- Job: holds a screw presenter on a screw-driving machine, so that its pickup point can be set under the driver's bit and then stays there.
- Presenter: 123 wide × 181 long, 3 kg, vibrating. It stands on four 14 mm feet, 3 mm high, at x ±48 and 16 mm from each end. Its feet must stand 4 mm above the foot plate. Round its underside a rim 4 mm thick hangs to 1 mm above the soles of the feet; the stops and the clamp bear on this rim. Each corner is notched, 2 mm across and 3.5 mm along, over the lowest 65 mm.
- Adjustment: 1.5 mm forward and back from the middle position.
- Below: a flat foot plate, 132 × 200, with M4 threads at x ±25, y ±50 from the seat's centre.
- Two M4 × 6 stop screws act on the presenter's front at x ±25, and one M4 screw clamps it from behind at x 0. All lie 7 mm above the foot plate.
- A strip in front of the stop screws is held by M4 screws at x ±43, at the same height.
- 200 a year.

Stops, clamp and floor must keep their places while the presenter vibrates, so the seat is one piece: a tray milled from 6061 and anodised, 128 × 198 × 21 mm.

The pocket is 123.4 mm wide, which guides the presenter with 0.2 mm a side. It is 184 mm long: 181 plus 1.5 mm at each end for the adjustment. The floor is 4 mm thick, as the height asks. Its four 4.5 mm holes lie between the presenter's feet, where low screw heads fit into the 3 mm beneath it.

The front wall is 6 mm, a full thread for the stop screws, and the rear wall with the clamp's thread is 8 mm. The side walls only guide, so 2.3 mm is enough. Pocket corners have a 2 mm radius, which a 4 mm cutter leaves. A 3.2 mm radius, for a 6 mm cutter, is too large: it meets the presenter's notched corners 0.16 mm before the end of the travel, and 0.23 mm before it when the presenter lies against a side wall, so only 1.27 mm of the 1.5 mm is sure. With 2 mm the whole travel is free, as the notches keep the presenter's front and rear faces at least 2 mm from the side walls. A shallow groove crosses each end of the front face.

The model, in FreeCAD:

```python
"""Seat tray."""

import FreeCAD as App
import Part
from FreeCAD import Vector

UP = Vector(0, 0, 1)
REAR = Vector(0, 1, 0)
FRONT = Vector(0, -1, 0)
SIDES = (-1, 1)
CLEAR = {3: 3.4, 4: 4.5, 5: 5.5, 6: 6.6, 8: 9}
DECK_Z = 190
FEEDER = (123, 181, 145)
FEEDER_Z = 204
SEAT_PLAY, SEAT_WALLS = 1.5, (6, 8)  # screws in the front and rear walls set the pickup point under the bit, so far either way, and clamp it there
SEAT_L = FEEDER[1] + 2 * SEAT_PLAY + sum(SEAT_WALLS)
SEAT_FOOT = (132, SEAT_L + 2, 10)
SEAT_TRAY = (128, SEAT_L, 21)
SEAT_TRAY_SCREWS = [(s * 25, t * 50) for s in SIDES for t in SIDES]
STRIP, STRIP_SCREW_X, STRIP_Z, SEAT_STOP_X = (98, 10, 2), 43, 207, 25
SEAT_SEAM = (1.5, 2, 208)  # width, depth, and height above the bench, from which DECK_Z, FEEDER_Z and STRIP_Z count too; it is 8 above the foot plate


def span(size, middle=0):
    return middle - size / 2, middle + size / 2


def block(xs, ys, zs, r=0):
    """A block between three pairs of planes; r rounds its edges along z."""
    size = [abs(b - a) for a, b in (xs, ys, zs)]
    box = Part.makeBox(*size, Vector(min(xs), min(ys), min(zs)))
    if r:
        box = box.makeFillet(r, [e for e in box.Edges if e.BoundBox.ZLength > size[2] / 2])
    return box


def drill(points, out, d, depth):
    """Holes from points on a face whose outward normal is out."""
    return [Part.makeCylinder(d / 2, depth, Vector(*p), -out) for p in points]


SEAT_FLOOR = FEEDER_Z - DECK_Z - SEAT_FOOT[2]
SEAT_SCREW_H, SEAT_SEAM_H = STRIP_Z - DECK_Z - SEAT_FOOT[2], SEAT_SEAM[2] - DECK_Z - SEAT_FOOT[2]
STRIP_POINTS = [(s * x, -SEAT_L / 2, SEAT_SCREW_H) for x in (STRIP_SCREW_X, SEAT_STOP_X) for s in SIDES]


def make_seat_tray():
    x, y, t = SEAT_TRAY
    tray = block(span(x), span(y), (0, t), r=5)
    tray = tray.cut(block(span(FEEDER[0] + 0.4), (SEAT_WALLS[0] - y / 2, y / 2 - SEAT_WALLS[1]), (SEAT_FLOOR, t), r=2))  # clears the presenter's notched corners
    cuts = drill([(*p, SEAT_FLOOR) for p in SEAT_TRAY_SCREWS], UP, CLEAR[4], SEAT_FLOOR)
    cuts += drill(STRIP_POINTS, FRONT, 4, SEAT_WALLS[0])
    cuts += drill([(0, y / 2, SEAT_SCREW_H)], REAR, 4, SEAT_WALLS[1])
    for s in SIDES:
        cuts.append(block((s * (STRIP[0] / 2 - 1), s * x / 2), (-y / 2, SEAT_SEAM[1] - y / 2), span(SEAT_SEAM[0], SEAT_SEAM_H)))
    return tray.cut(cuts).removeSplitter()


result = make_seat_tray()
Part.show(result)
```
